This plate hangs one track on the body of a 255 kg slope mower. Positions are (x rearward, z above ground) in mm.
- It lies against the outside of the 3 mm body side, whose lower edge runs at z 228.
- Gearmotor: axis (688, 308), 62 pilot, four M10 on a 100 circle, the first 48° above the x axis.
- Lift shafts: one M10 bolt each at (120, 260) and (570, 298).
- Two 50.8 square track struts meet its outer face at (372, 98) and (622, 98). On each stands a gusset, 6.35 thick and 48 high, that is welded to this plate too.
- From inboard, a socket for M12 flange bolts must reach (328, 86), (573, 86) and (853, 97). The last bolt moves 20 either way.
- The whole weight, 2,500 N, can stand on this track, 100 outside the body side.
- Keep 50 clear of the ground.
- Mud, rain and stones; 600 a year.

Below z 228 the body side ends and this plate carries the track alone, so that is where I size it. The weight acts 96 mm from the plate's middle, which makes 240 N m. Over the 301 mm across both struts, 7.94 mm plate sees 240,000 × 6 / (301 × 7.94²) = 76 MPa. In the body's 3 mm sheet it would be over 500 MPa. S355 leaves a factor of more than four for knocks where the body side ends. Right at the struts the moment has not spread yet: over their own 2 × 50.8 mm it makes 240,000 × 6 / (101.6 × 7.94²) = 225 MPa, and the bare plate has a factor of only 1.6. The gussets stiffen it there, so they must not be left off.

It stays flat, so laser cutting gives the outline and every hole in one go. The gearmotor gets a 62.4 mm pilot hole and 11 mm bolt holes, and the lift shafts the same 11 mm. Two 26 mm holes let a socket through to the roller bolts. A slot of 66 × 26 does the same for the rear idler over its whole travel. The lower edge at z 65 leaves 7.6 mm under the struts for a weld.

The model, in build123d:

```python
"""Chassis plate."""

import math
from build123d import *

T_LEVER = 7.94
CLEAR = {3: 3.4, 5: 5.5, 6: 6.6, 8: 9, 10: 11, 12: 13}  # clearance holes
CHASSIS = [(100, 65, 10), (935, 65, 10), (935, 100, 10), (875, 150, 30), (875, 245, 20), (770, 360, 20), (640, 360, 20), (566, 318, 30), (530, 278, 20), (100, 278, 20)]
LUG_H = 14
BAND_T = 16
IDLER_R = 67
ROLLER_R = 56
IDLER_Z, ROLLER_Z = LUG_H + BAND_T + IDLER_R, LUG_H + BAND_T + ROLLER_R
IDLERS, ROLLERS = [(73, IDLER_Z), (853, IDLER_Z)], [(328, ROLLER_Z), (573, ROLLER_Z)]
TENSION_TRAVEL = 40
SPROCKET_AT = (688, 308)
REDUCER_PCD, REDUCER_PILOT, REDUCER_TILT = 100, 62, 3
FRONT_PIVOT = (120, 260)
REAR_PIVOT = (570, 298)


def polar(r, angle, centre=(0, 0)):
    return centre[0] + r * math.cos(math.radians(angle)), centre[1] + r * math.sin(math.radians(angle))


def bolt_circle(pcd, centre=(0, 0), start=45):
    return [polar(pcd / 2, start + 90 * k, centre) for k in range(4)]


def outline(corners):
    """A polygon through corners (x, y) or (x, y, radius)."""
    with BuildSketch() as sketch:
        with BuildLine():
            Polyline([c[:2] for c in corners], close=True)
        make_face()
        for x, y, radius in (c for c in corners if len(c) == 3):
            fillet(sketch.vertices().sort_by_distance((x, y, 0))[0], radius)
    return sketch.sketch


REDUCER_BOLTS = bolt_circle(REDUCER_PCD, SPROCKET_AT, 45 + REDUCER_TILT)
PIVOTS = [FRONT_PIVOT, REAR_PIVOT]

with BuildPart() as plate:
    with BuildSketch(Plane.XZ):
        add(outline(CHASSIS))
        with Locations(PIVOTS + REDUCER_BOLTS):
            Circle(CLEAR[10] / 2, mode=Mode.SUBTRACT)
        with Locations(SPROCKET_AT):
            Circle(REDUCER_PILOT / 2 + 0.2, mode=Mode.SUBTRACT)
        with Locations(ROLLERS):  # a socket reaches the inner axle bolts
            Circle(13, mode=Mode.SUBTRACT)
        with Locations(IDLERS[1]):
            SlotCenterToCenter(TENSION_TRAVEL, 26, mode=Mode.SUBTRACT)
    extrude(amount=T_LEVER / 2, both=True)

result = plate.part
```
